- Loose floor for the round goods bay of a delivery robot; guests see it and put food on it.
- Datum: centre of the bay's flat plastic floor.
- The bay's wall stands at 153 mm radius at the floor and 154 mm from 1 mm up.
- The doorway's sill is 18 mm above the datum. Goods should lie a little below it, so that they don't slide out.
- The bay's floor is itself carried on eight feet at 80 mm radius.
- Load: 15 kg, set down anywhere.
- Two drinks cups, with feet up to 60 mm across, must stand without sliding.
- Spilt drinks, sauce and wiping with detergent, 5 to 35 °C.
- 2,000 a year.

Polypropylene stands up to food, hot drinks and detergent. I mould the tray as one piece that drops in, with no fastening to trap dirt.

It is 304 mm across at the foot of its rim, which tapers upward, so it has 1 mm to the wall at the floor and about 2.5 mm near the top. It is 13 mm high, which puts the goods 5 mm below the sill. The deck is 2.5 mm thick. A rim of about the same thickness turns down to the floor.

Two ring ribs stand under the deck. The outer one is at 80 mm radius, straight above the floor's own feet, so weight passes directly down. The inner one is at 35 mm and shortens the middle span.

Two recesses, 63 mm across at the bottom and 10.5 mm deep, hold the cups. Their undersides rest on the bay's floor, and their walls slope by about 10 degrees, which makes them easy to wipe.

CAD program (FreeCAD, mm):

```python
"""Floor tray."""

import math
import FreeCAD as App
import Part
from FreeCAD import Vector


def around(radius, *bearings, y=0):
    """Spots round an upright axis; a bearing counts from the middle of the door opening toward +x."""
    return [(radius * math.sin(math.radians(b)), y - radius * math.cos(math.radians(b))) for b in bearings]


TRAY_R, TRAY_H, TRAY_T, CUP_D, CUP_SPOTS = 152, 13, 2.5, 66, around(110, -52, -96)
FOOT_R = 80  # the feet under the bay's floor, and the tray's outer rib


def pegs(spots, d, tip, root, lean):
    """Drafted upright rounds, d across at the height of the tip and wider toward the root."""
    length = root - tip
    return [Part.makeCone(d / 2, d / 2 + length * lean, length, Vector(x, y, tip)) for x, y in spots]


def turned(*profile):
    """A solid of revolution about z, from points (radius, height)."""
    points = [Vector(r, 0, z) for r, z in profile]
    face = Part.Face(Part.makePolygon(points + points[:1]))
    return face.revolve(Vector(0, 0, 0), Vector(0, 0, 1), 360)


under = TRAY_H - TRAY_T
tray = turned((0, under), (TRAY_R - TRAY_T - 0.4, under), (TRAY_R - TRAY_T, 0), (TRAY_R, 0), (TRAY_R - 0.4, TRAY_H - 1), (TRAY_R - 1.4, TRAY_H), (0, TRAY_H))
for radius in (35, FOOT_R):  # ribs that stand on the bay's floor
    tray = tray.fuse(turned((radius - 0.55, 0), (radius + 0.55, 0), (radius + 0.75, under + 1), (radius - 0.75, under + 1)))
tray = tray.multiFuse(pegs(CUP_SPOTS, CUP_D + 2 * TRAY_T - 4, 0, under + 1, 0.18)).removeSplitter()
for cup in pegs(CUP_SPOTS, CUP_D - 3, TRAY_T, TRAY_H + 1, 0.18):
    tray = tray.cut(cup)

result = tray.removeSplitter()
Part.show(result)
```
